This is the main housing of a cordless cap lamp: a lamp cup in front, a battery box behind. 100,000 a year.

Datum: middle of the box's mouth; y rearward, z up.
- Lamp axis at z -14, pointing forward. Lens 56 mm across, front face at y -54.3. Reflector flange 56 mm across, its back at y -51.1, with a key 1.4 mm wide on top. A 100 N push on the lens arrives at this flange.
- A hand-turned bezel, 66 mm across, with an inside thread of 3 mm pitch, seals on lens and cup rim together.
- Two cells, 18.6 x 65.2 mm, lie along x at z -14 and -32.6. Foam 24 x 16 x 5 mm sits below them, squeezed to 3.3 mm. Strips 6 mm wide join the cells at both ends, at y 0, and make the pack 65.6 mm long there; beside them it is 65.2 mm, with 0.3 mm of card on the plus ends. A retainer 19.8 mm deep holds the cells down and reaches to z -9.2.
- Cover over a mouth of 72.4 x 24 mm. Its gasket, 1.2 mm wide, runs 1.3 mm inside that outline. Screws of 2.2 mm at x ±23.5, y ±15 reach 7.1 mm down.
- Two 1 mm leads pass from cup to box.
- Sun, -20 °C, hosing.

Sunlight and this volume point to injection-moulded ASA, with box walls of 1.8 mm. The mould parts at the level of the lamp's axis. There the cup's round outside thread is at its widest, so both halves release it, and a slide forms the cup's inside.

The cup's rim ends flush with the lens, so one gasket can seal both. A step at y -51.1 takes the reflector's flange, and a slot 1.7 mm wide takes its key.

The box has a half-round bottom that follows the lower cell, and a hollow foot below it for the foam. Eight ribs steady the cells: those at the ends stand beside the strips, at least 65.5 mm apart, and those at front and back leave 0.25 to 0.4 mm a side. All stop at z -10.2, 1 mm below the retainer. A tongue 1.5 mm high round the mouth presses the cover's gasket.

The four screw bosses stand outside the mouth, so their holes need no seal. Their pilots are 1.85 mm across and 11.5 mm deep. A 4 mm hole at z -5 lets the leads through.

The model, in CadQuery:

```python
"""Body."""

import math
import cadquery as cq

DRAFT = 1
LEAN = math.tan(math.radians(DRAFT))
WALL = 1.8
AXIS_Z = 33
LIP = 3.1
SEAL_T, SQUEEZE = 2, 0.2  # the gaskets, 40 Shore A and greased, lose a fifth of their thickness
LENS_T = 2
LENS_AT = LIP + SEAL_T * (1 - SQUEEZE)  # flush with the cup's rim, so that one gasket seals both
FLANGE_AT, FLANGE_T = LENS_AT + LENS_T, 1.2
SEAT_AT, SEAT_R, MOUTH_R = FLANGE_AT + FLANGE_T, 27.2, 28.2
NECK_R, PITCH, TURNS, THREAD_AT = 29.6, 3, 2.5, 6.2  # a round thread, which the PP bezel strips off its core as a cap does
THREAD_H = 0.95
CREST_R = 0.7
FLANK = 40
COLLAR_R, COLLAR_AT, COLLAR_L = 32.5, 15.5, 1.4
BOWL = [(30.2, COLLAR_AT + COLLAR_L), (26, 34), (17.3, 48)]
BOWL_INSIDE = [(26.9, 25), (24.1, 34), (15.7, 47.2)]
BOWL_BACK = 46  # the top of the bowl ends in front of the cover
KEY_W, KEY_L = 1.4, 1.5  # keeps the reflector from turning
BOX_Y, SEAM_Z = 59, 47
BOX_W, BOX_D, BOX_H, BOX_EDGE = 72.4, 24, 44, 3
PARTING, PANEL_X = AXIS_Z - SEAM_Z, 32.8  # the parting line runs out along the axis level and up the corners
FOOT_W, FOOT_SLOPE = 30, 16
TONGUE_IN = 0.75
TONGUE_H = 1.5
BOSS_X, BOSS_Y, BOSS_R, BOSS_HOLE = 23.5, 15, 3.3, 11.5
BOSSES = [(sx * BOSS_X, sy * BOSS_Y) for sy in (-1, 1) for sx in (1, -1)]
PILOT_D = 1.85
WIRE_HOLE_D, WIRE_HOLE_Z = 4, -5
CELL_D, CELL_L, POLE_H = 18.6, 65.2, 0.3  # flat-top 18650 cells at their largest size
PAPER_T = 0.3
DECK_Z = -4.7
SADDLE_H = 4.5
RIB_X, RIB_Y, RIB_W, RIB_TOP = 24, 6.5, 1.9, DECK_Z - SADDLE_H - 1
PACK_ENDS = (-CELL_L / 2 - 0.15, CELL_L / 2 - POLE_H + PAPER_T + 0.15)  # end ribs meet the cans' bottoms and shoulders, beside poles and strips
CUP = cq.Location((0, -BOX_Y, PARTING), (-90, 0, 0))


def cored(d, depth):
    """A cored hole from z = 0 down, d across at its mouth."""
    return cq.Solid.makeCone(d / 2, d / 2 - 0.6 * LEAN * depth, depth, dir=cq.Vector(0, 0, -1))


def ridge_half(depth):
    """Half the width of the thread's ridge, that far under its crest."""
    flank = math.radians(FLANK)
    return (depth - CREST_R) * math.tan(flank) + CREST_R / math.cos(flank)


def thread(root, height, start, turns):
    """A right-hand ridge about Z with a round crest; it stands inward if height is negative."""
    sunk, foot = root - height / 6, ridge_half(7 / 6 * THREAD_H)
    flank, crest = math.radians(FLANK), root + height
    shoulder = crest - math.copysign(CREST_R * (1 - math.sin(flank)), height)
    half = CREST_R * math.cos(flank)
    helix = cq.Wire.makeHelix(PITCH, PITCH * turns, root, center=cq.Vector(0, 0, start))
    return (
        cq.Workplane("XZ")
        .moveTo(sunk, start - foot)
        .lineTo(shoulder, start - half)
        .threePointArc((crest, start), (shoulder, start + half))
        .lineTo(sunk, start + foot)
        .close()
        .sweep(cq.Workplane(obj=helix), isFrenet=True)
    )


def rounded(width, depth, radius):
    """A rectangle with rounded corners."""
    return cq.Sketch().rect(width, depth).vertices().fillet(radius).reset()


def seam(inset):
    """The outline of the box's mouth, or of what lies inset inside it."""
    return rounded(BOX_W - 2 * inset, BOX_D - 2 * inset, max(BOX_EDGE - inset, 0.8))


def trough(inset):
    """The battery box with its foot, or what lies inset inside it."""
    half_d, half_w, top = BOX_D / 2 - inset, BOX_W / 2 - inset, 2 * inset
    radius = (BOX_D / 2 - BOX_H * LEAN) / (1 - LEAN) - inset
    low = inset - BOX_H + radius
    ends = (
        cq.Workplane("XZ")
        .polyline([(s * (half_w + z * LEAN), z) for s, z in ((1, -SEAM_Z), (1, top), (-1, top), (-1, -SEAM_Z))])
        .close()
        .extrude(BOX_D, both=True)
    )
    box = (
        cq.Workplane("YZ")
        .polyline([(-radius, low), (-half_d - top * LEAN, top), (half_d + top * LEAN, top), (radius, low)])
        .threePointArc((0, low - radius), (-radius, low))
        .close()
        .extrude(BOX_W, both=True)
        .intersect(ends)
        .faces("<X or >X")
        .edges("not >Z")
        .fillet(BOX_EDGE - inset)
    )
    sole, flare = inset - SEAM_Z, math.tan(math.radians(FOOT_SLOPE))
    bottom = rounded(FOOT_W - 1.5 * inset, 2 * (radius - (low - sole) * LEAN), 2.4 - inset)
    upper = rounded(FOOT_W - 1.5 * inset + 2 * (low - sole) * flare, 2 * radius, 2.4 - inset)
    foot = (
        cq.Workplane("XY", origin=(0, 0, sole))
        .placeSketch(bottom, upper.moved(cq.Location((0, 0, low - sole))))
        .loft(ruled=True)
    )
    return box.union(foot)


def bowl():
    """The outside of the lamp cup, about the lamp's axis."""
    back = COLLAR_AT + COLLAR_L
    return (
        cq.Workplane("XZ")
        .polyline([BOWL[-1], (0, BOWL[-1][1]), (0, LENS_AT), (NECK_R, LENS_AT), (NECK_R, COLLAR_AT - 0.1), (COLLAR_R, COLLAR_AT), (COLLAR_R, back - 0.2), BOWL[0]])
        .threePointArc(BOWL[1], BOWL[2])
        .close()
        .revolve(360, (0, 0, 0), (0, 1, 0))
    )


def cup_room():
    """The inside of the lamp cup with its key slot and wire hole, in the body's coordinates."""
    roof = cq.Workplane("XY", origin=(0, PARTING + WALL - 10, BOWL_BACK - WALL)).box(BOX_W, 20, 5, centered=(True, True, False))
    key = cq.Workplane("XY", origin=(0, -SEAT_R, SEAT_AT)).box(KEY_W + 0.3, 1.8, KEY_L + 0.3, centered=(True, True, False))
    wire_hole = cq.Workplane("XY", origin=(0, PARTING - WIRE_HOLE_Z, BOWL_BACK)).circle(WIRE_HOLE_D / 2).extrude(3.2)
    room = (
        cq.Workplane("XZ")
        .polyline([BOWL_INSIDE[-1], (0, BOWL_INSIDE[-1][1]), (0, LENS_AT), (MOUTH_R + 0.05, LENS_AT), (MOUTH_R, SEAT_AT), (SEAT_R, SEAT_AT), BOWL_INSIDE[0]])
        .threePointArc(BOWL_INSIDE[1], BOWL_INSIDE[2])
        .close()
        .revolve(360, (0, 0, 0), (0, 1, 0))
        .cut(roof)
        .union(key)
        .union(wire_hole)
    )
    return cq.Workplane(obj=room.val().moved(CUP))


# above the parting line the front leans the other way
front = -BOX_D / 2 - PARTING * LEAN
panel = (
    cq.Workplane("YZ")
    .polyline([(front, PARTING), (front - PARTING * LEAN, 0), (front - 1, 0)])
    .close()
    .extrude(PANEL_X, both=True)
)
tongue = cq.Workplane("XY").placeSketch(seam(TONGUE_IN)).extrude(TONGUE_H)
body = trough(0).cut(panel).union(tongue)

# lamp cup
cup = bowl().union(thread(NECK_R, THREAD_H, THREAD_AT, TURNS))
behind = (
    cq.Workplane("YZ")
    .polyline([(BOWL_BACK - BOX_Y, 0), (0, 0), (0, 10), (BOWL_BACK - BOX_Y - 10 * LEAN, 10)])
    .close()
    .extrude(BOX_W, both=True)
)
body = body.union(cq.Workplane(obj=cup.val().moved(CUP)).cut(behind))

# each boss tapers away from the face where its half of the mould begins
front_bosses = (
    cq.Workplane("XY", origin=(0, 0, PARTING))
    .pushPoints([(x, y) for x, y in BOSSES if y < 0])
    .circle(BOSS_R)
    .extrude(-PARTING, taper=DRAFT)
)
webs = (
    cq.Workplane("XY", origin=(0, 0, PARTING))
    .pushPoints([(x, y + 2) for x, y in BOSSES if y < 0])
    .rect(1.5 * BOSS_R, 4)
    .extrude(-PARTING, taper=DRAFT)
)
front_bosses = front_bosses.union(webs)
back_bosses = front_bosses.rotate((0, 0, PARTING / 2), (1, 0, PARTING / 2), 180)
body = body.union(front_bosses).union(back_bosses)

# battery room, less the ribs that hold the pack on four sides
end_ribs = (
    cq.Workplane("XY", origin=(0, 0, -BOX_H))
    .pushPoints([(x + math.copysign(2, x), y) for x in PACK_ENDS for y in (-RIB_Y, RIB_Y)])
    .rect(4, RIB_W)
    .extrude(BOX_H + RIB_TOP, taper=DRAFT / 2)
)
side_ribs = (
    cq.Workplane("XY", origin=(0, 0, -BOX_H))
    .rarray(2 * RIB_X, CELL_D + 4.3, 2, 2)
    .rect(RIB_W, 4)
    .extrude(BOX_H + RIB_TOP, taper=DRAFT / 2)
)
body = body.cut(trough(WALL).cut(end_ribs).cut(side_ribs))

body = body.cut(cup_room())
for x, y in BOSSES:
    body = body.cut(cq.Workplane(obj=cored(PILOT_D, BOSS_HOLE).moved(cq.Location((x, y, 0)))))

result = body
```
